One of two equal plates that carry a camera arm's lower link.
- Datum: link's pivot, x rearward, z up, mm. Plates stand 14 apart inside the link; bars pass 17.5 from its middle.
- Pins: pivot 12 at (0, 0); spring anchor 10 at (3.1, 29.8), 1.9 kN over the pair; levelling bar's pin, 8 stem, at (23.8, 18.3), 2.5 kN; spacer, 8 stem, at (31.7, -14.8).
- Block below: top at z -24; M6 screws from below at x -2, 20 and 46.
- Link: swings from 10° back to 85° forward of upright and must stop there, with 55 N·m. Its top and bottom walls' inner faces lie 40 and 19 from the pivot; both walls end 8 along the link. No finger may be caught at the top wall's end.
- Cover: behind x 42 its sill lies from z -13.8 to -11.8; stay below it, and ahead of the cover's rear wall at x 54.5.
- Tipping moment on the pair: 220 N·m forward.
- 200 a year, indoors.

The plate is at once bearing block, finger guard and end stop, so its outline does most of the work. It is milled from 10 mm 7075-T6, which keeps pressed pins tight and resists the link's blows. All pin holes are reamed in one set-up, with lead-ins on both faces, so one part serves either side.

- **Drum:** a 40 mm radius about the pivot. The top wall's end sweeps at 40.8 mm, so it runs past with 0.8 mm and draws no finger in. But with the link raised, that end stops 14 mm above the heel and 12 mm above the cover's sill, where a finger needs 25 mm: it can be crushed there. This need is missed, and no outline of the plate can meet it: with neither heel nor sill, the block below would still leave only 24.4 mm. Before the plate is made, the lead engineer must choose:
  - End the link's top wall and the sides beside it 22 along the link, not 8. That leaves 26 mm over the sill and suits this plate, whose drum the end then passes with 5.65 mm. But with the link lowered, the end stands 14 mm ahead of the finger guard between the plates, and can nip a fingertip there as the link rises, so the cut needs a soft lip over it.
  - Stop the link 8° forward of upright, not 10° back. That leaves 25 mm and opens no new gap, but costs 18° of swing and moves this plate's nose.

  Either way the cover needs a change too: its cheeks stand 1 mm beside the link, and the falling end can shear a finger laid across them.
- **Stops:** raised, the bottom wall lies on a flat nose at the front. Lowered, that wall's end meets the front face 20.5 mm from the pivot: 55 / 0.0205 = 2.7 kN, shared by two plates.
- **Heel:** 10 mm high, reaching x 52. It takes the third screw. At 110 N·m a plate, the rear screw then sees 1.5 kN; with two screws only it would be 3.4 kN.

The front two M6 threads are 11 mm deep.

The part in CadQuery (millimetres):

```python
"""Shoulder fork plate."""

import math
import cadquery as cq

LINK_H = 65
LINK_WALL = 3
EAR_R, WALL_END = 22, 8  # the pivots lie EAR_R above the link's underside
LOWER_RANGE = (-10, 85)
LOWER_BAR_LEAN = -52.5
PIVOT_D = 12
PIN_D = 10
CRANK_R = 30
FORK_T = 10
STEM_D = 8
HUB_R = 15
ROOT_R = 3.2
DRUM_R = 40
NOSE_R = 4
NOSE_U = (20, 32.8)
LOWER_SPRING = dict(outside=34, wire=6, coils=36.5, free=381, fitted=300, anchor=-6)  # 16.5 N/mm carry 55 N m within 0.8 N m over the range
TAIL_R = 35
LOWER_TAIL_LEAN = -115
SHOULDER_Z = (1190, 1258)
SHOULDER_PIVOT = (-347, 1282)
SHOULDER_BOLTS = (-2, 20, 46)
SHOULDER_HEEL = (52, 10)
PITCH = {2: 0.4, 3: 0.5, 4: 0.7, 5: 0.8, 6: 1, 8: 1.25, 10: 1.5, 12: 1.75, 16: 2}
DOWEL_GRIP = 0.02
PIN_SEAT = PIN_D - DOWEL_GRIP


def sin(degrees):
    return math.sin(math.radians(degrees))


def cos(degrees):
    return math.cos(math.radians(degrees))


def tan(degrees):
    return math.tan(math.radians(degrees))


def leaning(radius, lean):
    """x and z of a point at that radius and lean from a pivot."""
    return -radius * sin(lean), radius * cos(lean)


def on_link(lean, u, v):
    """x and z, from its pivot, of a point of a link that leans so."""
    return -u * sin(lean) + v * cos(lean), u * cos(lean) + v * sin(lean)


def belt(circles):
    """The outline that wraps anticlockwise round circles (x, y, r): r > 0 a boss, r < 0 a fillet, 0 a corner."""
    spans = []
    for (ax, ay, ar), (bx, by, br) in zip(circles, circles[1:] + circles[:1]):
        way = math.atan2(by - ay, bx - ax) + math.asin((ar - br) / math.hypot(bx - ax, by - ay))
        out = cq.Vector(math.sin(way), -math.cos(way))
        spans.append((cq.Vector(ax, ay) + out * ar, cq.Vector(bx, by) + out * br))
    outline = cq.Workplane("XY").moveTo(spans[0][0].x, spans[0][0].y)
    for (_, end), (onward, _) in zip(spans, spans[1:] + spans[:1]):
        outline = outline.lineTo(end.x, end.y)
        if (onward - end).Length > 1e-6:
            outline = outline.tangentArcPoint((onward.x, onward.y), relative=False)
    return outline.close()


def tap(size, depth):
    """A blind tapped hole along y from the origin; the tap drill goes three pitches deeper."""
    drill_r = (size - PITCH[size]) / 2
    drill_depth = depth + 3 * PITCH[size]
    return (
        cq.Workplane("XY")
        .polyline([
            (0, 0), (size / 2, 0), (size / 2, depth), (drill_r, depth),
            (drill_r, drill_depth), (0, drill_depth + drill_r / tan(59)),
        ])
        .close()
        .revolve(360, (0, 0, 0), (0, 1, 0))
    )


def fork_plate(outline, pivots, anchors, stems, chamfer_size=0.4):
    """One of a pair, drawn in x and z about its first pivot, with reamed holes for pivot pins, spring anchors, and the stems of crank pins and spacers."""
    return (
        belt(outline).extrude(FORK_T)
        .faces(">Z").workplane(origin=(0, 0, 0))
        .pushPoints(pivots).hole(PIVOT_D)
        .pushPoints(anchors).hole(PIN_SEAT)
        .pushPoints(stems).hole(STEM_D)
        .edges("%CIRCLE").filter(lambda e: e.IsClosed())
        .chamfer(chamfer_size)
    )


LOWER_ANCHOR = leaning(CRANK_R, LOWER_SPRING["anchor"])
LOWER_CRANK = leaning(CRANK_R, LOWER_BAR_LEAN)
SHOULDER_SPACER = leaning(TAIL_R, LOWER_TAIL_LEAN)


def drum(raised):
    """The round under a link's top wall, and its nose, on which the bottom wall lies when the link is raised so far."""
    return [(0, 0, DRUM_R), *[(*on_link(raised, u, ROOM_V[0] + NOSE_R), NOSE_R) for u in NOSE_U[::-1]]]


def make_shoulder_fork_plate():
    """The link's bottom wall meets the drum's nose when raised, and with its end the front face when lowered.

    Drawn lying down about the link's pivot: the brief's z is y here, and the thickness runs along z, from 0 to 10.
    """
    back, forward = LOWER_RANGE
    base, (heel, high) = SHOULDER_Z[1] - SHOULDER_PIVOT[1], SHOULDER_HEEL
    root = math.sqrt((DRUM_R + ROOT_R + 0.1) ** 2 - (base + high + ROOT_R) ** 2)
    outline = [(on_link(forward, WALL_END, base)[0], base, 0), (heel, base, 0), (heel, base + high, 0), (root, base + high + ROOT_R, -ROOT_R),
               *drum(back), (0, 0, HUB_R), (*on_link(forward, WALL_END + ROOT_R, -16), -ROOT_R)]
    plate = fork_plate(outline, [(0, 0)], [LOWER_ANCHOR], [LOWER_CRANK, SHOULDER_SPACER])
    for x in SHOULDER_BOLTS[:-1]:
        plate = plate.cut(tap(6, 11).translate((x, base, FORK_T / 2)))
    bolt_hole = cq.Workplane("XZ", origin=(SHOULDER_BOLTS[-1], base, FORK_T / 2)).circle(6 / 2).extrude(-high)
    return plate.cut(bolt_hole)


LINK_V = (-EAR_R, LINK_H - EAR_R)
ROOM_V = (LINK_V[0] + LINK_WALL, LINK_V[1] - LINK_WALL)

result = make_shoulder_fork_plate()
```
